A flat servo motor is built from a bought magnet ring and a separate shaft. This part joins the two.

- Magnet ring: bore 72 mm, 25 mm long, outside 85.8 mm. It is bonded on and turns inside a stator of 87 mm bore, so the air gap is only 0.6 mm.
- Shaft: seat 24.05 to 24.065 mm, 25 mm long, ending at a 26 mm shoulder. The shoulder's face is level with the magnet ring's front end.
- In front of that level, a fixed bearing boss about 52 mm across comes within 2 mm.
- The ring needs a stop that sets its position along the shaft.
- Peak torque 11 N m, up to 2,300 rpm, brake stops included.
- Three motors to a robot: 900 a year.

With a 0.6 mm air gap, the magnet seat must run true to the bore. That settles the process: the hub is turned from C45 bar, with bore and seat cut in one chucking.

The bore is 24 mm, +0.021/0. On the shaft's seat this gives 0.029 to 0.065 mm of interference, so the hub is pressed on and needs no key to unbalance it. The magnet seat is drawn at 71.97 mm, 0.03 mm under the ring's bore. But pressing the hub on swells the seat by a third of the interference, 0.010 to 0.022 mm, so only 0.008 to 0.020 mm is left for the bonding compound. Before the hub is made, the seat must come down to 71.95 mm, which leaves 0.028 to 0.040 mm.

A rim 76 mm across and 2 mm thick stops the ring at the front. Inside the rim the face is set back 2 mm over a diameter of 60 mm. The hub can then rest on the shaft's shoulder, while the rim ends level with the 52 mm boss and stays about 4 mm outside it. Between bore and seat the hub is left solid.

The part in CadQuery (millimetres):

```python
"""Rotor hub. The shaft's shoulder and the magnet ring's front end are level at z = 19; the front faces -z."""

import cadquery as cq

LEAD_IN = 0.5
STATOR_Z = 19

result = (
    cq.Workplane("XY", origin=(0, 0, STATOR_Z - 2))
    # flange
    .circle(76 / 2)
    .extrude(2)
    .edges("%CIRCLE")
    .chamfer(LEAD_IN)
    # magnet ring's seat
    .faces(">Z")
    .workplane()
    .circle(71.97 / 2)
    .extrude(44 - STATOR_Z)
    .faces(">Z")
    .edges()
    .chamfer(LEAD_IN)
    # shaft bore, with a recess in the front
    .faces("<Z")
    .workplane()
    .cboreHole(24, 60, 2)
    .edges(cq.selectors.RadiusNthSelector(0))
    .chamfer(LEAD_IN)
    .faces("<Z")
    .edges(cq.selectors.RadiusNthSelector(0))
    .chamfer(LEAD_IN)
)
```
